The stator core of a small inner-rotor motor is a 13 mm stack of identical flat sheets. Design the sheet. Radii are from the motor axis.

- Outside: the stack is glued into a housing bore of 76.10 to 76.15 mm. Four 3 mm dowels lie along the bore wall at 90°, centred at radius 38.2 mm.
- Inside: a 46 mm rotor with 28 poles, to run with a 0.5 mm air gap.
- 24 coils, one to a tooth, wound in place between radii 24.6 and 34.1 mm. From radius 32 mm outward each is 2.1 mm thick on either side of its tooth; further in it is thinner. Behind the coils, a 0.8 mm lacing cord and the coils' own 0.5 mm wire ends pass through the slots.
- Slot walls get a 0.3 mm insulating coat. A 0.9 mm wire guide must still pass through the opening and between finished coils.
- Flux: up to 58 µWb in a tooth, alternating at 618 Hz.
- 185,000 sheets a year.

The air gap asks for a bore true to the outside, and the quantity pays for a progressive die, so both are cut at one station: 47 mm and 76 mm. M270-35A at 0.35 mm is a standard grade that keeps losses bearable at 618 Hz, and 37 sheets make the stack.

The tooth is 2.5 mm wide. That puts 58 µWb at 1.8 T, into saturation, but a wider tooth would eat into the 1.1 mm left between coils. Shoes 4.3 mm wide hold the coils in and leave openings of 1.85 mm, or 1.25 mm once coated. The yoke is 2.4 mm deep and carries half a tooth's flux each way, about 0.9 T.

The dowel grooves have a 1.6 mm radius, which gives 0.1 mm round the pin. Each lies over a tooth, where flux can pass through the root below it. Slot corners are rounded 0.6 mm at the yoke and 0.2 mm at the shoes.

The part in CadQuery (millimetres):

```python
"""Lamination."""

from math import cos, hypot, radians, sin, sqrt
import cadquery as cq

OUTER_D = 76  # punched within 0.05, and bonded into a housing bore of 76.10 to 76.15
BORE_D = 47
TEETH = 24
TOOTH_ANGLE = 360 / TEETH
SHEET = 0.35
YOKE_R = 35.6
TOOTH_W = 2.5  # 1.8 T at peak torque
SHOE_W = 4.3
SHOE_TIP_X = 23.95
SHOE_ROOT_X = 24.4
SLOT_CORNER_R = 0.6
PUNCH_CORNER_R = 0.2
GROOVES, GROOVE_R, GROOVE_DEPTH = 4, 1.6, 1.4  # for ISO 2338 pins of 3 mm that key the stack to its housing
GROOVE_X = OUTER_D / 2 - GROOVE_DEPTH + GROOVE_R


def polar(r, angle):
    return r * cos(radians(angle)), r * sin(radians(angle))


def turned(point, teeth):
    """The like point, so many teeth further round."""
    x, y = point
    c, s = polar(1, teeth * TOOTH_ANGLE)
    return x * c - y * s, x * s + y * c


def slot_flanks():
    """Corners of the first slot's two flanks, each from the bore to the yoke."""
    near = [
        (sqrt((BORE_D / 2) ** 2 - (SHOE_W / 2) ** 2), SHOE_W / 2),
        (SHOE_TIP_X, SHOE_W / 2),
        (SHOE_ROOT_X, TOOTH_W / 2),
        (sqrt(YOKE_R**2 - (TOOTH_W / 2) ** 2), TOOTH_W / 2),
    ]
    return near, [turned((x, -y), 1) for x, y in near]


def axis_distance(edge):
    center = edge.Center()
    return hypot(center.x, center.y)


near, far = slot_flanks()
slot = (
    cq.Workplane("XY")
    .polyline([*near[::-1], polar(BORE_D / 2 - 1, TOOTH_ANGLE / 2), *far])
    .threePointArc(polar(YOKE_R, TOOTH_ANGLE / 2), near[-1])
    .close()
    .extrude(SHEET)
)
slot = slot.edges("|Z").sort(axis_distance)[-2:].fillet(SLOT_CORNER_R)
slot = slot.edges("|Z").sort(axis_distance)[3:7].fillet(PUNCH_CORNER_R)

sheet = (
    cq.Workplane("XY")
    .circle(OUTER_D / 2)
    .circle(BORE_D / 2)
    .extrude(SHEET)
)
for i in range(TEETH):
    sheet = sheet.cut(slot.rotate((0, 0, 0), (0, 0, 1), i * TOOTH_ANGLE))

grooves = (
    cq.Workplane("XY")
    .polarArray(GROOVE_X, 0, 360, GROOVES)
    .circle(GROOVE_R)
    .extrude(SHEET)
)

result = sheet.cut(grooves)
```
